A fixed axle is wanted for the twin front wheels that guide a small vehicle's track. From its middle outward, each side has half of a 32 mm long slider eye with an 18 mm reamed bore, which must grip the axle; two 6201 bearings (12 mm bore, 10 mm wide) that start at 26 and 41 mm, with a spacer between, in a wheel whose 32 mm wide tread also starts at 26 mm; a sliding bush that ends at 70.4 mm; and a 2.5 mm washer and an M12 lock nut 14.4 mm high. The eye takes 1.3 kN of track pull from the two wheels, while the bushes guide the axle in slots and carry up to 700 N of vehicle weight between them. It works in mud and rain, and the one vehicle built in the year has two.

The bearings and bushes on this axle are clamped by two nuts, so it needs a fixed shoulder for each wheel. A 52 mm long collar in the middle gives both, at 26 mm from the centre, where the inner bearings start. Its diameter is 18.04 mm, a firm press in the 18 mm eye.

The ends are 12 mm for the bearings and reach 89 mm from the middle, 1.7 mm beyond the nuts. The last 19 mm is threaded M12, which starts just inside the washer.

Each wheel pulls with 650 N at the middle of its tread, 16 mm outside the shoulder. That bends the 12 mm section there with 10.4 N m, or 61 MPa. Vehicle weight puts 350 N on each bush, 25 mm further out, which gives about 52 MPa. Both at once, at right angles, make 80 MPa. C45 has ample reserve and a surface hard enough for the press fit. The axle is turned between chuck and centre to keep both ends in line, and it is blackened and greased against rust.

CAD program (FreeCAD, mm):

```python
"""Idler axle."""

import FreeCAD as App
import Part
from FreeCAD import Vector

WHEEL_U = 26
AXLE_D = 12
COLLAR_D = 18
IDLER_AXLE_U = 89
EYE_PRESS = 0.04


def turned(diameter, u, chamfer):
    """A cylinder along Z from -u to u with both rims chamfered."""
    cylinder = Part.makeCylinder(diameter / 2, 2 * u, Vector(0, 0, -u))
    rims = [e for e in cylinder.Edges if isinstance(e.Curve, Part.Circle)]
    return cylinder.makeChamfer(chamfer, rims)


collar = WHEEL_U
end = IDLER_AXLE_U
d = COLLAR_D + EYE_PRESS

pin = turned(AXLE_D, end, 1.2).fuse(turned(d, collar, 0.4)).removeSplitter()

result = pin
Part.show(result)
```
